This piece shuts the gearbox in a robot arm's joint and carries the arm's second, undriven pivot, a 6.2 mm bore in a link that starts at z = 29.3 and has its screw seat at 35.2; arm and payload weigh about 300 g. From the joint's axis, with z from the gearbox's other face, the housing ends at z = 20 and has flats at y = ±21, 31.5 mm radii about x = 0 and x = -8.5, and a motor bay to x = 29 between y = -7.5 and 16.5; its clamping points, for 2.6 mm screws from below, are at (-17, -16), (16.5, -10) and (-3, 13.3), z = 12.2, with the screws' heads seated at z = 10.4. Inside are a motor along x at y = 4.5 with its upper flat at z = 27.5, a fixed 2 mm shaft at (-9.6, -6) up to 26.9, a turning one at (-19.7, -2.6) up to 26.3, and four loose nuts against the side walls at x = -11 and 4.5, their tops at 17.4, for M2.6 screws that come in through the side walls at z = 14.5, and each of these walls has a notch from x = -14.5 to 8, open at the top and down to that height; a wrist cheek is screwed on from outside at (-22.5, ±16).

Closing the box should also fix everything that was dropped into it, so the lid's inside does most of the work. It is moulded in ABS, 9 mm deep outside.

The roof is 1.5 mm thick and its underside lies on the motor's flat at z = 27.5. Two bosses take the shaft ends: a 2.15 mm seat for the fixed shaft and a 2.1 mm bearing for the turning one. Two more, near the corners, take the cheek's screws.

Three 5 mm posts reach down to z = 12.2, where the screws enter. A 10 mm screw finds about 8 mm of thread there, three diameters, which suits a joint that pupils may open again.

A tongue on each side fills the notch in the housing's wall and completes the holes for the side screws. Small ribs behind it end 0.1 mm over the nuts, so these can't lift out. The pivot is a 6 mm boss, 6.5 mm high, with a pilot hole for its screw. Two slots open over the motor.

The model, in CadQuery:

```python
"""Gearbox lid."""

import math
import cadquery as cq

DRAFT, LEAD_IN = 0.6, 0.3
THIN = 1.6
PILOT = 2.1
CLEAR = 2.9
NUT_THICK = 2
SHAFT_D = 2
GEAR_BORE = 2.1
LONG_SHAFT = 20
SHAFT_Z = 6.3
FIRST_SHAFT_Z = 6.9
GEAR_FACE = 2
HUB_RISE = 0.2
END_PLAY = 0.1
SHAFT_SPACING, WORM_SPACING, OUTPUT_SPACING, OUTPUT_ANGLE = 10.7, 10.5, 19.87, 187.5
MOTOR_FLAT = 15
MOTOR_NOSE = (6, 1.6)
MOTOR_TAIL = (10, 2)
BOX_R, BOX_REAR_CENTRE, BOX_HALF, BOX_SEAM, BOX_THICK = 31.5, -8.5, 21, 20, 29
BOX_MID = BOX_THICK / 2
BAY_END = 29
BAY_HALF = 12
CORNER_BLEND, FACE_BLEND = 1.5, 0.6
LID_GROOVE_X, LID_GROOVE_YS, LID_GROOVE_W = (-26.5, -15), (1.2, 10.8), 2.6
MOTOR_X, MOTOR_Y = 2, 4.5
PIVOT_D = 6
PIVOT_RISE = 6.5
BOX_SCREWS = [(-17, -16), (16.5, -10), (-3, 13.3)]
POST_FOOT = 12.2
FRONT_HOLES, REAR_HOLES = [(-22.5, -16), (-22.5, 16)], [(13, -17), (13, 17)]
NUT_XS = (-11, 4.5)
NOTCH = (-14.5, 8)
CHEEK_PILOT = 6.6
OUTPUT_AT = (OUTPUT_SPACING * math.cos(math.radians(OUTPUT_ANGLE)), OUTPUT_SPACING * math.sin(math.radians(OUTPUT_ANGLE)))
FIRST_AT = (OUTPUT_AT[0] + math.sqrt(SHAFT_SPACING**2 - (MOTOR_Y - WORM_SPACING - OUTPUT_AT[1]) ** 2), MOTOR_Y - WORM_SPACING)
BROWN_Z = BOX_SEAM - GEAR_FACE / 2
ORIGIN, SIDES = (0, 0), (-1, 1)


def polar(r, degrees, centre=ORIGIN):
    return (centre[0] + r * math.cos(math.radians(degrees)), centre[1] + r * math.sin(math.radians(degrees)))


def bar(x0, x1, y0, y1, z0, z1, r=0, draft=DRAFT):
    """A rectangular block from height z0 to z1. It narrows by the draft on its way."""
    sketch = cq.Sketch().rect(abs(x1 - x0), abs(y1 - y0))
    if r:
        sketch = sketch.vertices().fillet(r)
    return (
        cq.Workplane("XY", origin=((x0 + x1) / 2, (y0 + y1) / 2, z0))
        .placeSketch(sketch)
        .extrude(z1 - z0, taper=draft)
    )


def strap(a, b, width, z0, z1):
    """A straight band from a to b."""
    middle = ((a[0] + b[0]) / 2, (a[1] + b[1]) / 2, z0)
    plane = cq.Plane(origin=middle, xDir=(b[0] - a[0], b[1] - a[1], 0), normal=(0, 0, 1))
    return cq.Workplane(plane).rect(math.dist(a, b), width).extrude(z1 - z0, taper=DRAFT)


def spin(points, places):
    """Revolves an (r, z) profile about z, at each place."""
    solid = cq.Workplane("XZ").polyline(points).close().revolve(360, (0, 0, 0), (0, 1, 0)).val()
    return cq.Workplane("XY").pushPoints(places or [ORIGIN]).eachpoint(lambda loc: solid.moved(loc))


def post(d, z0, z1, *places, lead=0, draft=DRAFT):
    """A round boss, d across at its foot z0, with a lead-in at its tip."""
    way, r = math.copysign(1, z1 - z0), d / 2 - abs(z1 - z0) * math.tan(math.radians(draft))
    tip = [(r, z1 - way * lead), (r - lead, z1)] if lead else [(r, z1)]
    return spin([(0, z0), (d / 2, z0), *tip, (0, z1)], places)


def bore(d, z0, z1, *places, lead, draft=0):
    """A hole, d across at its mouth z0, with a lead-in there."""
    way, r = math.copysign(1, z1 - z0), d / 2 - abs(z1 - z0) * math.tan(math.radians(draft))
    return spin([(0, z0), (d / 2 + lead, z0), (d / 2, z0 + way * lead), (r, z1), (0, z1)], places)


def pilot(d, z0, z1, *places):
    """A cored hole for a tapping screw, d across at half its depth."""
    return bore(d + abs(z1 - z0) * math.tan(math.radians(DRAFT)), z0, z1, *places, lead=0.2, draft=DRAFT)


def gearbox_outline(z, inset=0):
    """The gearbox's outline with blended corners, at height z."""
    r, half, blend = BOX_R - inset, BOX_HALF - inset, CORNER_BLEND - inset
    # Centres of the corner blends
    v = BOX_HALF - CORNER_BLEND
    u = math.sqrt((BOX_R - CORNER_BLEND) ** 2 - v**2)
    a = math.degrees(math.atan2(v, u))
    front, rear, rear_centre = -u, BOX_REAR_CENTRE + u, (BOX_REAR_CENTRE, 0)
    return (
        cq.Workplane("XY", origin=(0, 0, z))
        .moveTo(front, half)
        .threePointArc(polar(blend, 135 - a / 2, (front, v)), polar(r, 180 - a))
        .threePointArc((-r, 0), polar(r, 180 + a))
        .threePointArc(polar(blend, 225 + a / 2, (front, -v)), (front, -half))
        .lineTo(rear, -half)
        .threePointArc(polar(blend, 315 - a / 2, (rear, -v)), polar(r, -a, rear_centre))
        .threePointArc((BOX_REAR_CENTRE + r, 0), polar(r, a, rear_centre))
        .threePointArc(polar(blend, 45 + a / 2, (rear, v)), (rear, half))
        .close()
        .val()
    )


def gearbox_outside(z0, z1):
    inset = (z1 - z0) * math.tan(math.radians(DRAFT))
    return cq.Workplane(obj=cq.Solid.makeLoft([gearbox_outline(z0), gearbox_outline(z1, inset)], True))


def gearbox_inside(inset, z0, z1):
    d, half = 2 * (BOX_R - inset), BOX_HALF - inset
    return (
        post(d, z0, z1)
        .intersect(bar(-d, d, -half, half, z0, z1))
        .intersect(post(d, z0, z1, (BOX_REAR_CENTRE, 0)))
    )


def bay(inset, z0, z1):
    return bar(10, BAY_END - inset, MOTOR_Y - BAY_HALF + inset, MOTOR_Y + BAY_HALF - inset, z0, z1, 2.5 - inset)


ceiling, inner = BOX_SEAM + MOTOR_FLAT / 2, BOX_HALF - THIN

lid = gearbox_outside(BOX_SEAM, BOX_THICK).union(bay(0, BOX_SEAM, BOX_THICK))
lid = lid.faces(">Z").edges().fillet(FACE_BLEND)
lid = lid.cut(gearbox_inside(THIN, BOX_SEAM, ceiling)).cut(bay(THIN, BOX_SEAM, ceiling))

# Tongues fill the housing's notches and keep the nuts down
for side in SIDES:
    lid = lid.union(bar(NOTCH[0] + 0.05, NOTCH[1] - 0.05, side * (inner + 0.05), side * BOX_HALF, BOX_SEAM, BOX_MID))
    for x in NUT_XS:
        lid = lid.union(bar(x - 0.8, x + 0.8, side * (inner - NUT_THICK), side * (inner + 0.8), ceiling, BOX_MID + 3))
for side in SIDES:
    lid = lid.cut(
        cq.Workplane("XZ", origin=(0, side * (BOX_HALF + 1), 0))
        .pushPoints([(x, BOX_MID) for x in NUT_XS])
        .circle(CLEAR / 2)
        .extrude(side * 3)
    )

lid = (
    lid.union(post(5, ceiling, POST_FOOT, *BOX_SCREWS, lead=LEAD_IN))
    .union(strap(BOX_SCREWS[1], polar(3.4, -22, BOX_SCREWS[1]), 3, ceiling, BOX_SEAM + 0.5))
    .union(strap(BOX_SCREWS[0], FRONT_HOLES[0], 3.6, ceiling, BOX_THICK - CHEEK_PILOT - 1.1))
    .cut(pilot(PILOT, POST_FOOT, ceiling - 1, *BOX_SCREWS))
    .union(post(5.4, ceiling, BOX_THICK - CHEEK_PILOT - 1.2, *FRONT_HOLES))
    .union(post(4.8, ceiling, ceiling - 5, *REAR_HOLES))
    .cut(pilot(PILOT, BOX_THICK, BOX_THICK - CHEEK_PILOT, *FRONT_HOLES))
    .cut(pilot(PILOT, BOX_THICK, BOX_THICK - 5, *REAR_HOLES))
)

# Shaft seats and the motor's saddle
first_seat = BROWN_Z + GEAR_FACE + HUB_RISE + 0.2
lid = (
    lid.union(post(5, ceiling, first_seat, FIRST_AT))
    .union(post(4.1, ceiling, BROWN_Z - END_PLAY, OUTPUT_AT))
    .cut(bore(SHAFT_D + 0.15, first_seat, FIRST_SHAFT_Z + LONG_SHAFT + 0.3, FIRST_AT, lead=LEAD_IN, draft=DRAFT))
    .cut(bore(GEAR_BORE, BROWN_Z - END_PLAY, SHAFT_Z + LONG_SHAFT + 0.4, OUTPUT_AT, lead=0.2))
    .union(bar(MOTOR_X - 1.55, MOTOR_X - 0.05, MOTOR_Y - 6.5, MOTOR_Y + 5, ceiling, BOX_SEAM))
    .cut(cq.Workplane("YZ", origin=(MOTOR_X - 2, MOTOR_Y, BOX_SEAM)).circle((MOTOR_NOSE[0] + 0.1) / 2).extrude(3))
    .cut(cq.Workplane("YZ", origin=(BAY_END - 3, MOTOR_Y, BOX_SEAM)).circle((MOTOR_TAIL[0] + 0.1) / 2).extrude(4))
)
for side in SIDES:
    lid = lid.cut(bar(11, 22, MOTOR_Y + side * 4 - 0.8, MOTOR_Y + side * 4 + 0.8, BOX_THICK, ceiling, draft=0))
for y in LID_GROOVE_YS:
    lid = lid.cut(bar(*LID_GROOVE_X, y - LID_GROOVE_W / 2, y + LID_GROOVE_W / 2, BOX_THICK, BOX_THICK - 0.5, 0.8, draft=0))
lid = lid.union(post(PIVOT_D, BOX_THICK, BOX_THICK + PIVOT_RISE, lead=LEAD_IN))
lid = lid.cut(pilot(PILOT, BOX_THICK + PIVOT_RISE, BOX_THICK - 0.6))

result = lid
```
